- Closes the front of a pedal's heel jaw, so that stones and mud stay out of two torsion springs. It swings with the jaw.
- Datum: the jaw's pivot axis, mid-width.
- A 6 mm sleeve runs along the axis and must hold the piece without rattle.
- Jaw: lug inner faces 16.5 mm each side; the jaw's pocket lies behind. Its back is 9.8 mm from the axis at mid-width, hollow to a 28.2 mm radius across, and leans 15 degrees, with its top to the rear.
- Springs: 10.5 mm coils of 2 mm wire, from 3.8 to 15.2 mm each side. Their tails leave forwards at 14.2 mm each side, from above the axis and 30 degrees downwards, and stay still while this piece swings 14 degrees. Their legs run back above the axis to an adjuster plate.
- The fixed body begins 8.5 mm ahead of the axis.
- No load but knocks and dirt.
- Fitted from the front, before the sleeve.
- Yearly need: 100,000.

With no working load, this can be a thin shell. I mould it in PP with an even 0.9 mm wall, parted along its crest and open at the back, with a slide for each sleeve hole.

It is 32.8 mm wide, so it slips between the lugs, and its end walls stay 0.3 mm clear of the coils. The sleeve holes are 5.9 mm for a 6 mm sleeve; PP gives enough for that, and the cover cannot rattle. Its rear edges bear on the jaw, which stops it rocking about the sleeve.

Two notches, 2.7 mm wide and 7.6 mm high, let the spring tails out and leave them room while the cover swings past. The upper rear is cut away for the spring legs and the adjuster plate. The front reaches 8.2 mm from the axis, just short of the body.

CAD program (CadQuery, mm):

```python
"""Spring cover. Tight on the sleeve; its rear edges bear on the jaw above and below the pivot, so it can't rock.

Drawn upside down: x runs to the rear and z downwards in use, so the cut named underside is the upper rear.
In the pedal its front is tipped 11 degrees further down about the sleeve (COVER_TILT).
"""

import math

import cadquery as cq

SLEEVE_D = 6
COVER_HOLE = SLEEVE_D - 0.1
LUG_Y = (16.5, 20.5)
LEAN = 15
BACK_U = 11.6
POCKET_U = 9.8
POCKET_R = 30
WIRE = 2
COIL_R = 4.25
TAIL_Y = 14.2
LEG_L = 8.6
COIL_OUT = COIL_R + WIRE / 2
NUT_T = 4
NUT_TRAVEL = (-0.5, 1.25)
NUT_W = -LEG_L * math.sin(math.radians(LEAN)) - COIL_OUT * math.cos(math.radians(LEAN))  # the legs' tips lie on the plate
FLOOR_W = NUT_W - NUT_T + NUT_TRAVEL[0]
COVER_TILT, COVER_HALF, SEAM_W, SEAM_H = 11, 16.4, 0.4, 0.12
LOBE_X, LOBE_Z, LOBE_R = -6, -1.2, 1.3
COVER_WALL = 0.9
COVER = [(0, 8.2, 7), (7, 8.1, 6.9), (12.5, 7.7, 6.7), (17, 6.5, 6.2)]  # y, reach to the front, height


def both_sides(half):
    """Points from +y round the middle to -y."""
    return half[::-1] + [(x, -y) for x, y in half]


def spring_pocket():
    axis_x = BACK_U - POCKET_R
    sides = (
        cq.Workplane("XY")
        .polyline(both_sides([(14, LUG_Y[0] - 0.1), (-16, LUG_Y[0] + 0.2)]))
        .close()
        .extrude(30, both=True)
    )
    return (
        cq.Workplane("XZ")
        .polyline([(-12, FLOOR_W), (POCKET_U, FLOOR_W), (POCKET_U, 20), (-12, 20)])
        .close()
        .revolve(170, (axis_x, 0), (axis_x, 1))
        .rotate((axis_x, 0, 0), (axis_x, 0, 1), -85)
        .rotate((0, 0, 0), (0, 1, 0), -LEAN)
        .intersect(sides)
    )


def cover_shell(wall):
    """The cover's outside (wall 0) or its room, open to the back."""
    flare = 0.15 if wall else -0.15

    def section(y, reach, high):
        a, h = reach - wall, high - wall
        return (
            cq.Workplane("XZ", origin=(0, y, 0))
            .spline(
                [(0, h), (-a * 0.707, h * 0.707), (-a, 0), (-a * 0.707, -h * 0.707), (0, -h)],
                tangents=[(-1, -0.02), (1, -0.02)],
            )
            .lineTo(13, -h - flare)
            .lineTo(13, h + flare)
            .close()
            .val()
        )

    half = COVER_HALF - wall
    rows = [(-y, a, h) for y, a, h in COVER[:0:-1]] + COVER
    ends = (
        cq.Workplane("XY")
        .polyline(both_sides([(14, half + flare), (0, half), (-9, half - 0.1)]))
        .close()
        .extrude(10, both=True)
    )
    return cq.Workplane(obj=cq.Solid.makeLoft([section(*row) for row in rows])).intersect(ends)


def tail_notches():
    return (
        cq.Workplane("XY", origin=(0, 0, -1.5))
        .pushPoints([(-6, side * (TAIL_Y - 0.25)) for side in (1, -1)])
        .box(8, WIRE + 0.7, 7.6)
    )


# the mould's seam along the crest
seam = (
    cq.Workplane("XY")
    .box(SEAM_W, 2 * COVER_HALF - 1, 10, centered=(True, True, False))
    .intersect(cover_shell(0).translate((0, 0, SEAM_H)))
)
cover = seam.union(cover_shell(0))

for side in (1, -1):
    lobe = (
        cq.Workplane("XZ", origin=(LOBE_X, side * (COVER_HALF - 0.6), LOBE_Z))
        .circle(LOBE_R)
        .extrude(COVER_WALL / 2, both=True)
    )
    cover = cover.union(lobe)

sleeve = cq.Workplane("XZ").circle(COVER_HOLE / 2).extrude(20, both=True)
underside = (
    cq.Workplane("XY")
    .box(14, 2 * (COVER_HALF - COVER_WALL) + 0.3, 10, centered=(False, True, False))
    .translate((0, 0, -10))
)

result = (
    cover.intersect(spring_pocket().rotate((0, 0, 0), (0, 1, 0), -COVER_TILT))
    .cut(cover_shell(COVER_WALL))
    .cut(tail_notches())
    .cut(sleeve)
    .cut(underside)
)
```
